- Carries a finger's push from the outside of a toy's shell to a switch on the circuit board.
- Datum: the board's top face, z = 0, on the switch's axis.
- Switch: its plunger is 3.5 mm across with its top at z 7.0, and moves 0.25 mm at 1.6 N. The switch's body ends at z 3.5.
- Shell: an opening 6.4 across, widened to 7.4 at its lower end, runs from z 10.9 to the outer surface at z 14.0. The shell comes down over the button in assembly.
- Closing the shell must not press the switch, even with moulding scatter.
- The button must not fall out, inward or outward, and must not rattle.
- 100,000 a year.

With only 0.25 mm of switch travel, slack anywhere in the chain is the danger. I therefore fix the button to the switch, not to the shell. Its socket is 3.46 mm on the 3.5 mm plunger, 2.2 mm deep, and presses on by hand; the plunger's top meets a step inside. That also stops the rattle.

The stem is 6 mm across, with 0.2 mm all round in the opening, and ends level with the shell at z 14 with a 0.5 mm rounded edge. Below the opening a flange, 8 mm across and 1 thick, keeps the button from coming out if the press fit lets go. Its top is at z 10.5, so 0.4 mm stays free under the shell and closing it can't switch the toy on.

ABS is stiff enough for 1.6 N. A core reaches to 1.3 mm under the top, so the finger's face doesn't sink as the moulding cools.

The part in CadQuery (millimetres):

```python
"""Power button."""

import cadquery as cq

BOARD_Z = -1
BOARD_T = 1
BOARD_TOP = BOARD_Z + BOARD_T
SWITCH_H = 7
SWITCH_KNOB = 3.5
BUTTON_D = 6
BUTTON_TOP = 14
BUTTON_STOP_Z = 10.5
BUTTON_FLANGE_D = 8
BUTTON_CUP, BUTTON_GRIP = 2.2, 0.04  # it is pressed this far on to the switch's plunger, and this tight


def turned(points):
    """A solid of revolution from its half section, (r, z) about z."""
    return cq.Workplane("XZ").polyline(points).close().revolve(360, (0, 0), (0, 1))


r, stop, grip, seat = BUTTON_D / 2, BUTTON_STOP_Z, (SWITCH_KNOB - BUTTON_GRIP) / 2, BOARD_TOP + SWITCH_H
mouth = seat - BUTTON_CUP
button = turned([(0, BUTTON_TOP), (r - 0.05, BUTTON_TOP), (r, stop), (BUTTON_FLANGE_D / 2, stop), (BUTTON_FLANGE_D / 2, stop - 1), (r, stop - 1), (r - 0.05, mouth),
                 (grip + 0.3, mouth), (grip, mouth + 0.3), (grip, seat), (grip - 0.4, seat), (grip - 0.46, BUTTON_TOP - 1.3), (0, BUTTON_TOP - 1.3)])
button = button.faces(">Z").edges().fillet(0.5)

result = button
```
